Two slide rails on a tile cutter need holding at each end, with one pattern for both ends: 40,000 a year.

Measure x from the machine's centreline, y up from the steel deck, z outward from the face that looks at the carriage. The 16 mm rails lie at x ±49, y 79.5 and end at z 11.5. Deck holes for M6 bolts are at x ±49, z 6.5, and the deck ends at z 26. Each rail lifts with up to 1,050 N and, when bowed, must tilt freely by 0.042 rad. A 25 mm rubber buffer bears on the face round each rail.

The lever's pivot stops at y 79.5, z −48.5. About it, on the centreline, a wheel in an 8 mm holder sweeps a radius of 79 mm, and the part of a 25 mm wide bow that comes below y 43 sweeps 70 mm. Above y 43 the middle 30 mm stays open for lever and hand. Wet grit.

The load is a straight lift at two rails, so two posts stand directly over the bolts, joined by a low web. Die-cast A380 gives this shape in one piece. The posts are cored from the inner face, and only sole, sockets, bolt holes and bolt seats are machined.

Each rail end sits in a blind socket 12 mm deep. It bears on a land 2 mm long with 0.1 mm of play, relieved on both sides, so it can tilt by t until 2t + 16t² / 2 = 0.1, where the second term is what a tilted rail gains in width across the bore: t = 0.043 rad. That only just covers the 0.042 needed, so the land's bore is toleranced upward from 16.1 mm, never below. The land is centred at z 6.5, in line with the bolt, so the lift does not tip the bracket.

The web dips to y 41 in the middle for lever and hand. The wheel would still strike it, so a channel of 81 mm radius about the pivot is cast into its inner face, 34 mm wide at its mouth for the bow. That leaves little web at the top, and a keel 8 mm deep below carries it across behind the channel.

CAD program (CadQuery, mm):

```python
"""End bracket."""

import math
import cadquery as cq

DRAFT = 1.5  # degrees, on die castings
CORE_DRAFT = 2.5
RAIL_D, RAIL_Y, RAIL_H = 16, 49, 79.5  # shafting as sold (60 HRC, hard-chromed, h6) for 16 x 28 x 37 linear ball bushes
BRACKET_X, POST_R, BRACKET_EDGE = 379, 12, 2.5
LEG_IN, LEG_OUT, LEG_KNEE, ARCH_H, VALLEY_H, VALLEY_W = 27, 58, 14, 35, 41, 21  # the lever's bow and the hand pass through the valley
BRACKET_SOLE_T, BRACKET_BELLY_T, BRACKET_TOP_T = 22, 23.5, 17
WAIST_DEPTH, WAIST_FROM, WAIST_TO = 8.5, 9, 63
CHANNEL_R, CHANNEL_DEPTH, CHANNEL_W, CHANNEL_FLAT, CHANNEL_CORNER = 81, 14, 34, 12, 5
KEEL_H, KEEL_W, KEEL_FLAT, KEEL_CORNER = 8, 34, 12, 8
BRACKET_PARTING, BRACKET_WALL, BRACKET_POCKET, SOLE_STOCK = 12, 3.5, 18, 0.5
BOLT_Z, BOLT_SEAT, SEAT_W, SEAT_R, SEAT_DEPTH = 6.5, 7, 10, 3, 14  # for ISO 4017 M6 bolts
SOCKET_D = RAIL_D + 0.1
SOCKET_LAND = 2
SOCKET_RELIEF = RAIL_D + 1.2
SOCKET_DEPTH = 12
LAND_FROM, LAND_TO, RELIEF_W = BOLT_Z - SOCKET_LAND / 2, BOLT_Z + SOCKET_LAND / 2, 4
BUFFER_L = 21
SLEEVE_L = 50
WIPER_T = 2.5
STROKE_END = BRACKET_X - BUFFER_L - SLEEVE_L / 2 - WIPER_T
CLEAR = {4: 4.5, 5: 5.5, 6: 6.6}


def outline(*corners):
    """A polygon; a corner (x, y, r) is rounded."""
    points = [c[:2] for c in corners]
    shape = cq.Sketch().polygon([*points, points[0]])
    for x, y, r in (c for c in corners if len(c) > 2):
        shape = shape.reset().vertices(cq.selectors.NearestToPointSelector((x, y, 0))).fillet(r)
    return shape.reset()


def both_sides(half):
    """The corners of an outline that is symmetric about x = 0, from those of its right half."""
    return [*half, *[(-x, *rest) for x, *rest in reversed(half)]]


def drafted(profile, depth, at=0, angle=DRAFT):
    """The profile at the level z = at, narrowing as it goes up from there."""
    return cq.Workplane("XY", origin=(0, 0, at)).placeSketch(profile).extrude(depth, taper=angle)


def core(profile, depth, at=0, angle=CORE_DRAFT, radius=1):
    """What a die's core takes out: drafted, with a rounded tip. It points up from z = at."""
    return drafted(profile, depth, at, angle).faces(">Z").edges().fillet(radius)


def slope(depth, angle=DRAFT):
    return depth * math.tan(math.radians(angle))


def wheel_channel():
    """In the bracket: the room that the wheel sweeps about the lever's pivot at the end of the stroke."""
    mouth = CHANNEL_R - CHANNEL_DEPTH
    half = [(0, CHANNEL_W / 2 + slope(mouth, 2 * CORE_DRAFT)), (mouth, CHANNEL_W / 2), (CHANNEL_R, CHANNEL_FLAT / 2, CHANNEL_CORNER)]
    profile = outline(*[(r, -z, *rest) for r, z, *rest in half], *reversed(half))
    return (
        cq.Workplane("ZX", origin=(0, RAIL_H, STROKE_END - BRACKET_X))
        .placeSketch(profile)
        .revolve(360, (0, 0, 0), (0, 1, 0))
    )


def bracket_casting():
    """x across the machine, y up from the deck, z outward from the face that the buffers meet."""
    side, inner, top = RAIL_Y + POST_R, RAIL_Y - POST_R, RAIL_H + POST_R
    front = outline(*both_sides([(LEG_IN + 2, ARCH_H, 8), (LEG_IN, -SOLE_STOCK, 3), (LEG_OUT, -SOLE_STOCK, 3), (side, LEG_KNEE, 20),
                                 (side, RAIL_H), (inner, RAIL_H), (inner, RAIL_H - 10, 8), (VALLEY_W, VALLEY_H, 14)]))
    front = front.push([(-RAIL_Y, RAIL_H), (RAIL_Y, RAIL_H)]).circle(POST_R).reset().clean()
    outer = drafted(front, BRACKET_PARTING, at=BRACKET_PARTING)
    bracket = outer.union(outer.mirror("XY", (0, 0, BRACKET_PARTING)))
    keel = outline(*both_sides([(KEEL_FLAT / 2, ARCH_H - KEEL_H, KEEL_CORNER), (KEEL_W / 2, ARCH_H + 1)]))
    bracket = bracket.union(drafted(keel, BRACKET_PARTING, at=BRACKET_PARTING))

    across = cq.Workplane("ZY", origin=(side + 1, 0, 0))
    bow = (  # the bowed outer face
        across.moveTo(BRACKET_SOLE_T, -2)
        .threePointArc((BRACKET_BELLY_T, 30), (BRACKET_TOP_T, top + 1))
        .lineTo(0, top + 1)
        .lineTo(0, -2)
        .close()
        .extrude(2 * (side + 1))
    )
    bracket = bracket.intersect(bow)
    bracket = bracket.faces("%CYLINDER").edges().fillet(BRACKET_EDGE)

    # the waist between foot and socket
    waist = outline((0, WAIST_FROM), (WAIST_DEPTH, WAIST_FROM + 13, 25), (WAIST_DEPTH, WAIST_TO - 3, 7), (0, WAIST_TO))
    bracket = bracket.cut(cq.Workplane("ZY", origin=(side + 1, 0, 0)).placeSketch(waist).extrude(2 * (side + 1)))
    bracket = bracket.cut(wheel_channel())

    w, floor, roof = BRACKET_WALL, BOLT_SEAT + 0.2, RAIL_H - POST_R + 1
    leg = [(LEG_IN + w + 1, floor, 2), (LEG_OUT - 1, floor, 2), (side - w, LEG_KNEE + 2), (side - w, roof, 2),
           (inner + w, roof, 2), (VALLEY_W + w + 1, VALLEY_H - 1, 3), (LEG_IN + w + 2, ARCH_H - 2, 6)]
    pocket = core(outline(*leg), BRACKET_POCKET)
    return bracket.cut(pocket).cut(pocket.mirror("YZ"))


def bores(diameter, depth, at=0):
    """Room for both rails' ends, from z = at."""
    return cq.Workplane("XY", origin=(0, RAIL_H, at)).rarray(2 * RAIL_Y, 1, 2, 1).circle(diameter / 2).extrude(depth)


sole = cq.Workplane("XZ").rect(4 * RAIL_Y, 4 * RAIL_Y).extrude(2 * SOLE_STOCK)
bolt_holes = (
    cq.Workplane("XZ", origin=(0, 0, BOLT_Z))
    .rarray(2 * RAIL_Y, 1, 2, 1)
    .circle(CLEAR[6] / 2)
    .extrude(-LEG_KNEE)
)
seats = (  # milled seats for the bolt heads
    cq.Workplane("XY", origin=(0, BOLT_SEAT + SEAT_R, 0))
    .rarray(2 * RAIL_Y, 1, 2, 1)
    .slot2D(SEAT_W + 2 * SEAT_R, 2 * SEAT_R)
    .extrude(SEAT_DEPTH)
)

result = (
    bracket_casting()
    .cut(sole)  # the milled sole
    .cut(bores(SOCKET_D, SOCKET_DEPTH))
    .cut(bores(SOCKET_RELIEF, LAND_FROM))
    .cut(bores(SOCKET_RELIEF, RELIEF_W, at=LAND_TO))
    .cut(bolt_holes)
    .cut(seats)
)
```
